The moving end of a cable chain has to travel with a carriage, though the chain lies behind the beam and well above it. This bracket links the two.

Datum: the first of two M4 threads in the carriage's level top face. x runs along the travel, y to the rear, z up.

- The second thread is at x = 52. Both are 8 mm deep.
- The chain's end link, 56 mm wide, rests at z = 108 on M4 screws at x = 4, y = 133 and 149.
- Fixed uprights, which the bracket passes, have their front at y = 72 and their top at z = 3.
- An earth lead needs an M5 stud near the chain.
- Chain and cables pull with up to 30 N in any direction, at 1 m/s.
- 100 a year.

The bracket has to rise before it reaches the uprights and then pass over them. A Z shape does this in one piece: a toe on the carriage, a post at y = 45, and an arm at the chain's height back to y = 172. The post clears the uprights by 24 mm.

It is laser-cut from 5 mm 5052-H32, which bends well, and folded twice at an inside radius of 8 mm. At 72 mm wide it covers both carriage threads and the end link.

The chain's middle is 96 mm behind the post. With 30 N down, the post bends under 2.9 Nm, and 72 × 5²/6 = 300 mm³ gives 10 MPa. The thickness is for stiffness: post and arm together give about 0.7 mm at the chain.

The screw holes are 5 mm, with a 5.5 mm hole in the arm for the earth stud.

CAD program (CadQuery, mm):

```python
"""Y chain bracket, drawn in the machine's frame: the brief's datum lies at (-160, -72, 503), and the axes point the same way."""

import math
import cadquery as cq

BEAM_Z = (276, 436)
COLUMN_X = -160
CLEAR = {3: 3.4, 4: 4.5, 5: 5.5, 6: 6.6, 8: 8.4, 12: 12.2}
CAR_W = 134
ROLLER_X = 52
SIDE_HOLE_Z = 72
Y_CHAIN = (20, 56, 27, 28, 9, 15, 18, 40)
Y_CHAIN_AT = (-390, 69, 480)
Y_END_HOLES = [(-26, -8), (-26, 8)]
BRACKET_T, BRACKET_R = 5, 8
Y_BRACKET_Z, Y_BRACKET_X, Y_BRACKET_Y, Y_BRACKET_HOLE = 611, (-170, -98), (-79, -27, 100), 5
Y_BRACKET_STUD = (-110, 0)


def chain_pins(chain, top):
    """Pins (x, z) from the fixed end; the upper run ends with its middle at the height top."""
    pitch, _, height, below, bend, above, step, _ = chain
    headings = [0] * below + [step * k for k in range(1, bend + 1)]
    rise = top - height / 2 - sum(pitch * math.sin(math.radians(a)) for a in headings)
    headings += [180 - math.degrees(math.asin(rise / (above - 2) / pitch))] * (above - 2) + [180, 180]
    pins = [(0, height / 2)]
    for a in headings:
        pins.append((pins[-1][0] + pitch * math.cos(math.radians(a)), pins[-1][1] + pitch * math.sin(math.radians(a))))
    return pins


Y_CHAIN_TOP = Y_BRACKET_Z + Y_CHAIN[2] / 2 - Y_CHAIN_AT[2]
Y_CHAIN_END = Y_CHAIN_AT[0] + round(chain_pins(Y_CHAIN, Y_CHAIN_TOP)[-1][0], 1)
Y_CHAIN_SCREWS = [(Y_CHAIN_END + x, Y_CHAIN_AT[1] + y) for x, y in Y_END_HOLES]
SADDLE_TOP = BEAM_Z[1] + CAR_W / 2
Y_BRACKET_SCREWS = [(COLUMN_X + x, -SIDE_HOLE_Z) for x in (0, ROLLER_X)]

toe, post, tail = Y_BRACKET_Y
back, front = post - BRACKET_T / 2, post + BRACKET_T / 2
inner, outer = BRACKET_R, BRACKET_R + BRACKET_T

bracket = (
    cq.Workplane("YZ", origin=(Y_BRACKET_X[0], 0, 0))
    .moveTo(toe, SADDLE_TOP)
    .lineTo(front - outer, SADDLE_TOP)
    .tangentArcPoint((outer, outer))
    .lineTo(front, Y_BRACKET_Z - BRACKET_T - inner)
    .tangentArcPoint((inner, inner))
    .lineTo(tail, Y_BRACKET_Z - BRACKET_T)
    .lineTo(tail, Y_BRACKET_Z)
    .lineTo(back + outer, Y_BRACKET_Z)
    .tangentArcPoint((-outer, -outer))
    .lineTo(back, SADDLE_TOP + BRACKET_T + inner)
    .tangentArcPoint((-inner, -inner))
    .lineTo(toe, SADDLE_TOP + BRACKET_T)
    .close()
    .extrude(Y_BRACKET_X[1] - Y_BRACKET_X[0])
)

# Round holes from above; the two flanges do not overlap in plan
bracket = (
    bracket.copyWorkplane(cq.Workplane("XY", origin=(0, 0, Y_BRACKET_Z)))
    .pushPoints(Y_BRACKET_SCREWS + Y_CHAIN_SCREWS)
    .hole(Y_BRACKET_HOLE)
    .copyWorkplane(cq.Workplane("XY", origin=(0, 0, Y_BRACKET_Z)))
    .pushPoints([Y_BRACKET_STUD])
    .hole(CLEAR[5])
)

result = bracket
```
